Right body half of a walking toy kitten; 60,000 a year. X forward, Y up from the floor, Z outward from the seam; mm.
- Left half: 5.4 bosses for 2.6 screws at (-44,108), (-68,69), (58,95.7), (57,58); lip 1.3 high, 1–1.9 inside the skin.
- Legs at (±37,78): 18 journal, 28 pad outside at Z33.6, 26 flange inside at Z30.3, two ears, 30° wide, radius 11.5, at -23° and 157°; stop ±15°.
- Neck through (43,110), leaning 16° forward: 16 journal, flanges 5.75 and 15.1 up it; collar bore 40.5, with two cheeks 3.3 apart that sit astride a peg at (43,110).
- Tail: 8 shaft, rising backward at 40° from the hip, borne 35–42.7 out.
- Chassis pegs, 3.9: (20,91.5), (24.2,48) to Z23.6; (-46,60), (-14,58) to Z21.2.
- On the seam: 27 bell at X61.2, Y79.5, with 8 wide tabs, 31 across, behind the chest wall; 27 speaker behind it at Y78; 11×6.6 button at X-26; 9×3.5 switch at (21,38.8); belly door X-69.5 to -1, 41 wide.

Worst load: a paw pulled outward with 70 N, 66 below its pivot.

This half has a seat for nearly everything in the kitten, so I mould it in ABS with a 2 mm wall, and its seats draw along Z.

The legs decide the strength. With 70 N at the paw, the leg tips about its pad's edge and the inner flange takes 70 × 80/27 = 207 N. Each leg therefore lies in a dish with a 3 mm floor. A ring stands round the flange, with six ribs to the flank at the hip and five at the shoulder. The floor leaves 0.3 mm of end play, and the bore is about 18.3 mm for an 18 mm journal. Two notches in it let the ears swing 15° each way.

The neck runs in a turret on a 40 mm drum, which also centres the collar. Screw wells are on this half, so all four screws go in from one side. A rebate takes the other half's lip. The ends of the door opening lean 3°, so that the mould can shut off there.

CAD program (FreeCAD, mm):

```python
"""Torso right."""

import math
import FreeCAD as App
import Part
from FreeCAD import Vector


def polar(r, angle):
    return Vector(r * math.cos(math.radians(angle)), r * math.sin(math.radians(angle)), 0)


def bearing(a, b):
    return math.degrees(math.atan2(b.y - a.y, b.x - a.x))


WALL, STOUT, DRAFT, PLAY, RUN = 2, 2.5, 0.6, 0.1, 0.25  # head and legs, which take the falls, have the stout wall; RUN is a moulded journal's play
LIP_FROM, LIP_HIGH = 1, 1.3  # seam lip, measured in from the skin
SEAT = 2  # floor of a screw well
SHUT = 3  # lean of an opening's edge where the mould's halves shut on each other
LARGE = dict(clear=2.8, well=5.4, tube=8)
HIP, SHOULDER = Vector(-37, 78, 0), Vector(37, 78, 0)
NECK_AT, NECK_LEAN = Vector(43, 110, 0), 16
TAIL_RISE = 40
NECK = App.Placement(NECK_AT, App.Rotation(Vector(0, 0, 1), -NECK_LEAN))  # Y runs up the neck
TAIL = App.Placement(HIP, App.Rotation(Vector(0, 0, 1), 90 - TAIL_RISE))  # Y runs out along the tail's root
TORSO = (
    (-74, 100, -77.5, 62, 20, 4), (-66, 112, -68, 49, 35, 5), (-45, 120, -47, 42, 39, 6), (-23, 115, -22, 39, 38, 6), (-6, 109, 3, 38, 36, 6),
    (6.5, 110, 32, 35, 37, 6), (12, 110.5, 60, 39, 36, 5), (14.5, 112, 70, 67, 32.5, 3), (15, 115, 68, 88, 28.5, 0), (16, 118, 71, 102, 28, 0))
TORSO_SCREWS = ((-44, 108), (-68, 69), (58, 95.7), (57, 58))
SOCKET_Z, SOCKET_D, SOCKET_SLOPE = 33.4, 31, 20  # the dish in which a leg's top lies
JOURNAL_D = 18
JOURNAL_Z = 30.3
FLANGE_D = 26
DISH_RIB_Z, DISH_RIB_R, DISH_RIBS = 28.2, 23, ((HIP, range(30, 360, 60)), (SHOULDER, (120, 165, 210, 255, 300)))
LEG_STOP, STOP_EAR, STOP_EAR_R = 15, 15, 11.5  # two ears on the journal stop a forced leg at this angle; their half angle and radius
DECK = -5.2
DRUM_D = 40
DRUM_TOP = 8
TURRET_TOP = 15
POST_D = 16
COLLAR_SCREW_R = 28.5
COLLAR_PEG_D = 3
BELL_Y, BELL_D, BELL_BACK, BELL_TIP = 79.5, 27, 61.2, 81
BELL_TAB = 8
SPEAKER_Y, SPEAKER_D, SPEAKER_RIM = 78, 27, 2.5
BUTTON_X = -26
BUTTON_TOP = 117
BUTTON_L = 11
BUTTON_W = 6.6
BUTTON_STOP = 110
SWITCH_AT, SWITCH_L, SWITCH_H, SWITCH_W, SWITCH_TRAVEL = Vector(21, 38.8, 0), 9, 3.5, 4.4, 2
PEG_D = 4
TAIL_ROOT = 42.7  # along the tail axis from the hip
TAIL_BUSH = 35
TAIL_SHAFT_D = 8
LEVER = 14.5
ROD_SLOPE = -math.degrees(math.asin(LEVER / SHOULDER.x))
CASE_IN, CASE_WALL = 17, 1.6
CASE_OUT = CASE_IN + CASE_WALL
CASE_PEGS = ((20, 91.5), (24.2, 48))
BAY_HALF = 14.7
BOX_WALL = 1.5
BOX_PEGS = ((-46, 60), (-14, 58))
DOOR_FRONT = -1
DOOR_BACK = Vector(-69.5, 53.5, 0)
DOOR_HALF = 20.5
DOOR_SLOPE = 50


def plane(origin, x_dir, z_dir):
    """The placement that has its X and Z along these directions."""
    return App.Placement(origin, App.Rotation(x_dir, z_dir.cross(x_dir), z_dir, "ZXY"))


def placed(shape, placement):
    return shape.transformed(placement.toMatrix())


def behind(shape, placement):
    """What lies on the -Z side of the placement's XY plane."""
    return shape.common(placed(Part.makeBox(400, 400, 400, Vector(-200, -200, -400)), placement))


def upper(shape):
    """What lies above the seam plane."""
    return shape.common(Part.makeBox(400, 400, 200, Vector(-200, -200, 0)))


def blend(rows, u):
    """The row at u, 0 to 1, on the cubic B-spline that has these control rows."""
    spans = len(rows) - 3
    knots, k = [0, 0, 0, *range(spans + 1), spans, spans, spans], min(int(u * spans), spans - 1)
    near = list(rows[k:k + 4])
    for level in (1, 2, 3):
        for j in range(3, level - 1, -1):
            f = (u * spans - knots[k + j]) / (knots[k + j + 4 - level] - knots[k + j])
            near[j] = [a + (b - a) * f for a, b in zip(near[j - 1], near[j])]
    return near[3]


def spot(rows, u, t):
    """A point of the skin: the section at u stands on the rung between two lines in XY, and t runs round it."""
    xa, ya, xb, yb, high, full = blend(rows, u)
    f = 1 + full / 100 * math.sin(2 * t) ** 2
    c = f * math.cos(t) / 2
    return Vector((xa + xb) / 2 + (xa - xb) * c, (ya + yb) / 2 + (ya - yb) * c, high * math.sin(t) * f)


def net(rows, count, around):
    """Rings of points with their outward normals, closer toward the ends. A ring starts on the crown below."""
    fine = [k / 400 for k in range(401) if spot(rows, k / 400, math.pi / 2).z > 0.6]
    rails = [[spot(rows, u, t * math.pi / 2) for t in range(3)] for u in fine]
    run = [0]
    for a, b in zip(rails, rails[1:]):
        run.append(run[-1] + sum((p - q).Length for p, q in zip(a, b)))
    rings, e = [], 1e-4
    for k in range(count):
        step = k / (count - 1)
        s = run[-1] * (step - 0.08 * math.sin(2 * math.pi * step))
        i = max(n for n in range(len(run) - 1) if run[n] <= s)
        u = fine[i] + (fine[i + 1] - fine[i]) * (s - run[i]) / (run[i + 1] - run[i])
        ring = []
        for j in range(around):
            t = 2 * math.pi * (j / around - 0.25)
            out = (spot(rows, u, t + e) - spot(rows, u, t - e)).cross(spot(rows, u + e, t) - spot(rows, u - e, t))
            out.normalize()
            ring.append((spot(rows, u, t), out))
        rings.append(ring)
    return rings


# the tail end is domed, the neck end is open
xa, ya, xb, yb, high, full = TORSO[0]
POLE = ((xa + xb) / 2, (ya + yb) / 2, (xa + xb) / 2, (ya + yb) / 2, 0, full)
AROUND = 28
TORSO_NET = net([POLE, *TORSO], 40, AROUND)


def sections(inset):
    """The net's rings, set in square to the skin; the first and the last are flat."""
    rings, quarter = [[point - out * inset for point, out in ring] for ring in TORSO_NET], AROUND // 4
    for ring in (rings[0], rings[-1]):
        origin = ring[quarter]
        normal = (ring[quarter] - ring[-quarter]).cross(Vector(0, 0, 1))
        normal.normalize()
        ring[:] = [p - normal * (p - origin).dot(normal) for p in ring]
    return rings


def skin(inset=0):
    """The lofted solid, set in by inset. It is closed by flats on the crown that a half shell of this side discards."""
    wires = []
    for ring in sections(inset):
        curve = Part.BSplineCurve()
        curve.interpolate(Points=ring[1:], Parameters=[float(k) for k in range(1, len(ring))])
        wires.append(Part.Wire([curve.toShape(), Part.LineSegment(ring[-1], ring[0]).toShape(), Part.LineSegment(ring[0], ring[1]).toShape()]))
    return Part.makeLoft(wires, True, False, False, 8)


def outline(inset, past=0):
    """The skin's outline on its seam plane, set in by inset; an open end runs on by past."""
    rings, quarter = sections(inset), AROUND // 4
    a, b = ([Vector(ring[j].x, ring[j].y, 0) for ring in rings] for j in (quarter, -quarter))
    curve = Part.BSplineCurve()
    curve.interpolate(Points=a[::-1] + b)
    edge = curve.toShape()
    first, last = curve.FirstParameter, curve.LastParameter
    cuts = [first, *(edge.getParameterByLength(edge.Length * k / 9) for k in range(1, 9)), last]
    start, end = edge.valueAt(first), edge.valueAt(last)
    ends = [end, end + edge.tangentAt(last) * past, start - edge.tangentAt(first) * past, start]
    return Part.Wire([*(curve.toShape(u, v) for u, v in zip(cuts, cuts[1:])), *(Part.LineSegment(p, q).toShape() for p, q in zip(ends, ends[1:]))])


def band(outer, inner, z0, z1):
    """A ring along the seam, between two insets."""
    solids = []
    for inset, past in ((outer, 1), (inner, 2)):
        wire = outline(inset, past)
        solids.append(Part.makeLoft([wire.translated(Vector(0, 0, z)) for z in (z0, z1)], True, True))
    return solids[0].cut(solids[1])


def rebate():
    """The room for the other half's lip, and the switch's opening, which is as high."""
    knob = SWITCH_TRAVEL / 2 + 1.5
    opening = rib(SWITCH_AT.x - knob, SWITCH_AT.x + knob, SWITCH_AT.y - 5, SWITCH_AT.y + 0.3, -1.5, LIP_HIGH + 2, 0)
    room = band(LIP_FROM - PLAY, STOUT + 0.4, -0.5, LIP_HIGH + 1).fuse(opening)
    return room.common(Part.makeBox(400, 400, 10 + LIP_HIGH + 0.2, Vector(-200, -200, -10)))


def post(at, d, z0, z1, draft=DRAFT):
    """A round post or hole along Z: d across at z0, growing by its draft toward z1."""
    long = abs(z1 - z0)
    if draft:
        body = Part.makeCone(d / 2, d / 2 + long * math.tan(math.radians(draft)), long)
    else:
        body = Part.makeCylinder(d / 2, long)
    return placed(body, plane(Vector(at[0], at[1], z0), Vector(0.6, 0.8, 0), Vector(0, 0, z1 - z0)))


def rib(x0, x1, y0, y1, z0, z1, draft=DRAFT):
    """A block along Z with these sides at z0, growing by its draft toward z1."""
    x0, x1 = sorted((x0, x1))
    y0, y1 = sorted((y0, y1))
    grow = abs(z1 - z0) * math.tan(math.radians(draft))
    wires = []
    for z, g in ((z0, 0), (z1, grow)):
        corners = [Vector(x0 - g, y0 - g, z), Vector(x1 + g, y0 - g, z), Vector(x1 + g, y1 + g, z), Vector(x0 - g, y1 + g, z)]
        wires.append(Part.makePolygon(corners + corners[:1]))
    return Part.makeLoft(wires, True, True)


def sector(r, angle, spread, z0, z1):
    """A slice of a disc along Z, spread degrees to each side of angle."""
    body = Part.makeCylinder(r, z1 - z0, Vector(0, 0, 0), Vector(0, 0, 1), 2 * spread)
    return placed(body, plane(Vector(0, 0, z0), polar(1, angle - spread), Vector(0, 0, 1)))


def web(a, b, thick, z0, z1, draft=DRAFT):
    """A rib along Z from a to b, this thick at z0."""
    return placed(rib(0, (b - a).Length, -thick / 2, thick / 2, z0, z1, draft), App.Placement(a, App.Rotation(Vector(0, 0, 1), bearing(a, b))))


def rod(d, y0, y1):
    """A cylinder along Y."""
    return placed(Part.makeCylinder(d / 2, y1 - y0), plane(Vector(0, y0, 0), Vector(1, 0, 0), Vector(0, 1, 0)))


def drum(d, y0, y1):
    """A cylinder along Y whose ends fall away from the plane Z = 0, for draft."""
    fall = d * math.tan(math.radians(DRAFT))
    section = [Vector(-d, y, z) for y, z in ((y0, 0), (y0 + fall, d), (y1 - fall, d), (y1, 0), (y1 - fall, -d), (y0 + fall, -d))]
    return rod(d, y0 - 1, y1 + 1).common(Part.Face(Part.makePolygon(section + section[:1])).extrude(Vector(2 * d, 0, 0)))


def tubes(places, screw):
    return [post(at, screw["tube"], 0, 60) for at in places]


def wells(places, screw):
    return [post(at, screw["well"], SEAT, 70).fuse(post(at, screw["clear"], -1, SEAT + 1, 0)) for at in places]


def rounded(body, r, places):
    """The body with this radius on the edge that passes nearest to each place."""
    edges = []
    for place in places:
        point = Part.Vertex(place)
        edges.append(min(body.Edges, key=lambda e: e.distToShape(point)[0]))
    return body.makeFillet(r, edges)


def leg_socket(pivot, inset):
    return post(pivot, SOCKET_D + inset, SOCKET_Z - inset, SOCKET_Z + 8, 90 - SOCKET_SLOPE)


def torso_body(inset):
    """The right-hand torso, set in by inset, with the neck's deck and drum and the legs' sockets."""
    deck = NECK * App.Placement(Vector(0, DECK - inset, 0), App.Rotation(Vector(1, 0, 0), -90 + DRAFT))
    body = behind(skin(inset), deck)
    body = body.fuse(placed(drum(DRUM_D - 2 * inset, DECK - 4, DRUM_TOP - inset), NECK)).removeSplitter()
    body = body.fuse(post(SHOULDER, SOCKET_D - 1.2 - 2 * inset, SOCKET_Z + 2 - inset, 24, 12)).removeSplitter()  # where the chest falls away under the leg, a boss completes the floor
    return body.cut([leg_socket(pivot, inset) for pivot in (HIP, SHOULDER)]).removeSplitter()


def torso_room():
    """The hollow of a torso half, with a radius of half the wall where the deck, the drum's top and both dishes meet their walls.."""
    neck = [NECK.multVec(Vector(0, y - WALL, z)) for y, z in ((DECK, COLLAR_SCREW_R), (DRUM_TOP, DRUM_D / 2))]
    dishes = [pivot + Vector(-DISH_RIB_R, 0, SOCKET_Z) for pivot in (HIP, SHOULDER)]
    return rounded(upper(torso_body(WALL)), WALL / 2, neck + dishes)


def dish_ribs(pivot, angles):
    """Behind a dish: a thicker floor, a ring round the leg's inner flange, and ribs from it to the flank."""
    ring = post(pivot, FLANGE_D + 3.8, DISH_RIB_Z, 40).fuse([web(pivot, pivot + polar(DISH_RIB_R, angle), 1.1, DISH_RIB_Z + 0.3, 39) for angle in angles])
    return ring.cut(post(pivot, FLANGE_D + 0.6, JOURNAL_Z + PLAY, DISH_RIB_Z - 1))


def journal_bore(pivot):
    """The leg's bearing, with two notches in which the ears on the leg's journal swing."""
    notches = [sector(STOP_EAR_R + 0.2, ROD_SLOPE + turn, STOP_EAR + LEG_STOP, JOURNAL_Z - 1, SOCKET_Z + 0.5).translated(pivot) for turn in (0, 180)]
    bore = post(pivot, JOURNAL_D + RUN, SOCKET_Z + 1, JOURNAL_Z - 2).rotated(pivot, Vector(0, 0, 1), -90)  # the cone's seam edge lies in a notch
    return bore.fuse(notches)


def door_way(gap):
    """The belly's opening for the battery door, less gap all round. Its ends lean away from the seam, for the mould's shut-off"""
    rim = [Vector(DOOR_FRONT, 30, 0), Vector(DOOR_FRONT, DOOR_BACK.y, 0), Vector(-52, DOOR_BACK.y, 0),
           DOOR_BACK + polar(11, DOOR_SLOPE), DOOR_BACK - polar(8, DOOR_SLOPE), Vector(DOOR_BACK.x, 30, 0)]
    inward = []  # the way each corner goes when the sides move in by 1
    for i, p in enumerate(rim):
        m, n = (polar(1, bearing(a, b) + 90) for a, b in ((rim[i - 1], p), (p, rim[(i + 1) % len(rim)])))
        inward.append((m + n) * (1 / (1 + m.dot(n))))
    wires = []
    for z in (gap - DOOR_HALF, 0, DOOR_HALF - gap):
        inset = gap + abs(z) * math.tan(math.radians(SHUT))
        corners = [p + way * inset + Vector(0, 0, z) for p, way in zip(rim, inward)]
        wires.append(Part.makePolygon(corners + corners[:1]))
    return Part.makeLoft(wires, True, True)


def button_shape(grow, y0, y1):
    r = BUTTON_W / 2 + grow
    s = BUTTON_L / 2 + grow - r
    at = Vector(BUTTON_X, y0, 0)
    a, b, c, d = (at + Vector(x, 0, z) for x, z in ((-s, -r), (s, -r), (s, r), (-s, r)))
    slot = Part.Wire([
        Part.LineSegment(a, b).toShape(), Part.Arc(b, at + Vector(s + r, 0, 0), c).toShape(),
        Part.LineSegment(c, d).toShape(), Part.Arc(d, at - Vector(s + r, 0, 0), a).toShape()])
    return Part.Face(slot).extrude(Vector(0, y1 - y0, 0))


def along_x(d, y, x0, x1):
    return placed(Part.makeCylinder(d / 2, x1 - x0), plane(Vector(x0, y, 0), Vector(0, 1, 0), Vector(1, 0, 0)))


def torso_notches():
    """The openings that the seam runs through: neck, tail, bell, button and door."""
    return [placed(rod(POST_D + 0.3, DRUM_TOP - WALL - 1, TURRET_TOP + 2), NECK), placed(rod(TAIL_SHAFT_D + RUN, TAIL_BUSH - 1, TAIL_ROOT + 2), TAIL),
            along_x(BELL_D + 0.4, BELL_Y, BELL_BACK + 0.5, BELL_TIP), button_shape(0.2, BUTTON_STOP - 1, BUTTON_TOP + 3), door_way(0)]


def peg_socket(at, z):
    return post(at, PEG_D + 3, z, 45).cut(post(at, PEG_D + 0.2, z, 45, -DRAFT))


x, y = SWITCH_AT.x, SWITCH_AT.y
cradle = rib(x - SWITCH_L / 2 - 1.4, x + SWITCH_L / 2 + 1.4, y - 4, y + SWITCH_H + 1.3, 0, 24)
cradle = cradle.cut([rib(x - SWITCH_L / 2 - 0.2, x + SWITCH_L / 2 + 0.2, y, y + SWITCH_H + 0.2, SWITCH_W / 2 + PLAY, -1),
                     rib(x - SWITCH_L / 2 + 1, x + SWITCH_L / 2 - 1, y, y + 9, 25, -1)])
inside = [*tubes(TORSO_SCREWS, LARGE),
          *(dish_ribs(pivot, angles) for pivot, angles in DISH_RIBS),
          *(peg_socket(at, CASE_OUT + PLAY) for at in CASE_PEGS), *(peg_socket(at, BAY_HALF + BOX_WALL + 0.5) for at in BOX_PEGS),
          placed(rib(-7.5, 7.5, TAIL_BUSH, TAIL_BUSH + 1.8, 0, 30), TAIL), cradle,
          *(rib(BUTTON_X + s * (BUTTON_L / 2 + 0.2), BUTTON_X + s * (BUTTON_L / 2 + 1.5), BUTTON_STOP, BUTTON_TOP + 3, 0, 30) for s in (1, -1)),
          *(rib(BELL_BACK - 1.5, BELL_BACK + 6, BELL_Y + s * (BELL_TAB / 2 + 0.2), BELL_Y + s * (BELL_TAB / 2 + 1.5), BELL_D / 2 + 0.3, 30) for s in (1, -1)),
          rib(BELL_BACK - SPEAKER_RIM - 1.6, BELL_BACK - 1, SPEAKER_Y - 8, SPEAKER_Y + 8, 9.5, 30).cut(
              along_x(SPEAKER_D + 0.3, SPEAKER_Y, BELL_BACK - SPEAKER_RIM - PLAY, BELL_TIP))]

shell = torso_body(0)
shell = shell.fuse(placed(drum(POST_D + 4.4, DRUM_TOP - 1, TURRET_TOP), NECK)).removeSplitter()
shell = shell.fuse(placed(post((0, 0), COLLAR_PEG_D, DRUM_D / 2 + 4, DRUM_D / 2 - 1), NECK)).removeSplitter()
shell = upper(shell).removeSplitter()
shell = rounded(shell, WALL / 2, [NECK.multVec(Vector(0, DRUM_TOP, POST_D / 2 + 2.2))])  # the turret's root
shell = shell.cut(torso_room().cut(inside))
seam = behind(rebate(), NECK * App.Placement(Vector(0, DECK - WALL - 0.5, 0), App.Rotation(Vector(1, 0, 0), -90)))
shell = shell.cut(seam)
shell = shell.cut([*torso_notches(), journal_bore(HIP), journal_bore(SHOULDER)])
shell = shell.cut(wells(TORSO_SCREWS, LARGE))

result = shell
Part.show(result)
```
